Design the upper half of a folding drone arm that carries one motor. Datum: hinge axis at the closed arm's underside; x outward, z up, angles anticlockwise from above.

- Hinge: 2 mm steel dowel, free between faces at z 0.2 and 10.7; 118° of fold.
- A spring nose, radius 1.2, z 3.4 to 10, presses toward the axis with 5 N when its tip stands 4.8 mm from it. It must hold the arm when it meets it at 148° (open) and 266° (folded).
- Motor at (76.5, 2.8): base 14.6 across at z 8.3, central tube 5.2 reaching 1 below, M1.4 screws from below at (77.75, 2.8 ±5.87). Its 17.8 bell turns above z 11.4.
- A lower cover meets the arm at z 3.1, with 1.2 mm screws at x 24.3 and 56.2, y 0.75 and 4.85.
- A light window, 13 long, at x 41 on the y 6.9 side, top z 4.8.
- Five wires run hidden from motor and lamp to the hinge.
- Landing: 15 N upward at x 80.
- 100,000 a year.

Landing decides the strength: 15 N x 80 mm is 1.2 N m at the hinge. The hub uses nearly all the height between its faces, 10.3 mm, so each end of the bore takes at least 120 N. A shorter hub would take more, and would let the arm rock further on the 2.1 mm bore's 0.1 mm of play.

Glass-filled nylon gives the stiffness at thin walls. The arm is injection moulded as a channel open below, 8.2 mm wide with 1 mm sides and a 1.5 mm roof. One core forms it, the wires are laid in from below, and the cover then closes the section.

At the hinge a hollow knuckle, 5.3 mm in radius, surrounds the hub and lets the wires through. Two notches 0.5 mm deep take the spring nose, and a 2.6 mm spoke behind each carries its push to the hub.

The motor sits in a cup on a 1.2 mm seat. The cup's rim ends at z 10.6, 0.8 mm under the turning bell. Four bosses take the cover's screws.

CAD program (CadQuery, mm):

```python
"""Front right arm."""

import math
import cadquery as cq

WALL = 1.2  # the motor's seat
THIN = 1.0
DRAFT = 0.6
FIT = 0.1  # on each side of a moulding that another one locates
LEAD_IN = 0.3
TAP = {1.2: (0.95, 1.4, 2.5), 1.4: (1.1, 1.6, 2.9)}  # thread-forming screws: pilot, clearance hole, counterbore
FRONT = dict(open=-32, fold=118, length=76.5, offset=-2.8, height=10.6, screws=(24.3, 56.2), ribs=(25,), hub=0.3)
ARM_W = 8.2
ARM_SPLIT = 3.1
ARM_SCREW_Y = 2.05
CUP_R = 9.6
CUP_H = 10.6
SEAT_Z = 8.3
KNUCKLE_R = 5.3
HUB_D = 4.7
HUB_L = 10.3
DOWEL_D = 2
HUB_PLAY = 0.1
ARM_ROOF = 1.5
ROOT_L = 4.5
NOSE_R = 1.2
NOTCH = 0.5
WINDOW_X = 41
WINDOW_L = 13
WINDOW_H = 4.8
WINDOW_FOOT = 1.5
TUBE_D = 5.2
MOTOR_HOLES = [(6 * math.cos(math.radians(78)), side * 6 * math.sin(math.radians(78))) for side in (1, -1)]  # M1.4 on a 12 circle


def lean(height, draft=DRAFT):
    return abs(height) * math.tan(math.radians(draft))


def peg(x, y, root, tip, d, draft=DRAFT):
    """A drafted boss or core pin along z, d across at its tip."""
    cone = cq.Solid.makeCone(d / 2 + lean(tip - root, draft), d / 2, abs(tip - root), cq.Vector(x, y, root), cq.Vector(0, 0, tip - root))
    return cq.Workplane(obj=cone)


def socket(x, y, mouth, length, d):
    """A straight hole for a dowel, with a lead-in."""
    hole = cq.Workplane("XY", origin=(x, y, mouth)).circle(d / 2).extrude(length)
    return hole.union(peg(x, y, mouth, mouth + LEAD_IN, d, 45))


def pilot(x, y, mouth, end, size):
    """The drafted hole that a thread-forming screw of this size bites into."""
    return peg(x, y, mouth, end, TAP[size][0] - lean(end - mouth))


def rib(x0, x1, y0, y1, root, tip):
    """A drafted rib along z, with these sizes at its tip."""
    grow = 2 * lean(tip - root)
    return (
        cq.Workplane("XY", origin=((x0 + x1) / 2, (y0 + y1) / 2, root))
        .rect(x1 - x0 + grow, y1 - y0 + grow)
        .workplane(offset=tip - root)
        .rect(x1 - x0, y1 - y0)
        .loft(ruled=True)
    )


def polar(r, angle):
    return r * math.cos(math.radians(angle)), r * math.sin(math.radians(angle))


def beam_plan(arm, inset):
    """The arm's plan at its split, from the knuckle into the motor's cup."""
    ahead, behind = arm["offset"] - ARM_W / 2 + inset, arm["offset"] + ARM_W / 2 - inset
    root, end = 0.4 + inset - KNUCKLE_R, arm["length"] - 4
    return [(inset, root), (ROOT_L + inset / 4, ahead), (end, ahead), (end, behind), (inset, behind)]


def beam(arm, inset):
    """The arm's beam, drafted upward from its split, or the channel inside it."""
    height = arm["height"] - (ARM_ROOF if inset else 0) - ARM_SPLIT
    bar = cq.Workplane("XY", origin=(0, 0, ARM_SPLIT)).polyline(beam_plan(arm, inset)).close().extrude(height, taper=DRAFT)
    if not inset:
        bar = bar.faces(">Z").edges().filter(lambda edge: edge.Length() > 20).fillet(1.2)
    return bar


def notch_angles(arm):
    """Where the detent's nose meets the knuckle, open and folded."""
    return [180 - arm["open"], 180 - arm["open"] - arm["fold"]]


def arm_screws(arm):
    return [(x, arm["offset"] + way * ARM_SCREW_Y) for x in arm["screws"] for way in (1, -1)]


def window_notch(arm):
    side = arm["offset"] - ARM_W / 2
    return cq.Workplane("XY", origin=(WINDOW_X, side - 1, -1)).box(
        WINDOW_L + 2 * FIT, 1 + WINDOW_FOOT + FIT, 1 + WINDOW_H + FIT, centered=(True, False, False)
    )


def left_arm(arm):
    cx, cy, top, hub = arm["length"], arm["offset"], arm["height"], arm["hub"]
    part = (
        beam(arm, 0)
        .union(peg(cx, cy, ARM_SPLIT, CUP_H, 2 * CUP_R - 0.6, 2.25))
        .union(peg(0, 0, ARM_SPLIT, top, 2 * KNUCKLE_R - 0.1))
    )

    # The wire channel and the room under the motor's seat
    part = part.cut(beam(arm, THIN)).cut(peg(cx, cy, ARM_SPLIT, SEAT_Z - WALL, 2 * (CUP_R - THIN) - 0.2))
    part = part.cut(peg(cx, cy, CUP_H, SEAT_Z, 2 * (CUP_R - THIN) - 0.7))
    part = part.cut(peg(0, 0, ARM_SPLIT, top, 2 * (KNUCKLE_R - THIN) - 0.1))

    # hub and spokes of the knuckle, and the two notches of the detent
    part = part.union(peg(0, 0, top, hub, HUB_D - 2 * lean(top - hub)))
    for turns, w in ((notch_angles(arm), 2.6), (arm["ribs"], THIN)):
        for turn in turns:
            spoke = rib(HUB_D / 2 - 0.9, KNUCKLE_R - 0.5, -w / 2, w / 2, top, ARM_SPLIT)
            part = part.union(spoke.rotate((0, 0, 0), (0, 0, 1), turn))
    part = part.cut(socket(0, 0, hub, HUB_L, DOWEL_D + HUB_PLAY))
    for turn in notch_angles(arm):
        part = part.cut(peg(*polar(KNUCKLE_R - NOTCH + NOSE_R + 0.1, turn), top, ARM_SPLIT, 2 * NOSE_R + 0.15))

    # bosses for the cover's screws, and the motor's holes
    for x, y in arm_screws(arm):
        part = part.union(peg(x, y, top - THIN, ARM_SPLIT, 2.9))
    for x, y in arm_screws(arm):
        part = part.cut(pilot(x, y, ARM_SPLIT, ARM_SPLIT + 4.6, 1.2))
    seat = cq.Workplane("XY", origin=(cx, cy, SEAT_Z - 2))
    part = part.cut(seat.pushPoints(MOTOR_HOLES).circle(TAP[1.4][1] / 2).extrude(3))
    part = part.cut(seat.circle((TUBE_D + 0.1) / 2).extrude(3))
    return part.cut(window_notch(arm))


result = left_arm(FRONT).mirror("XZ")
```
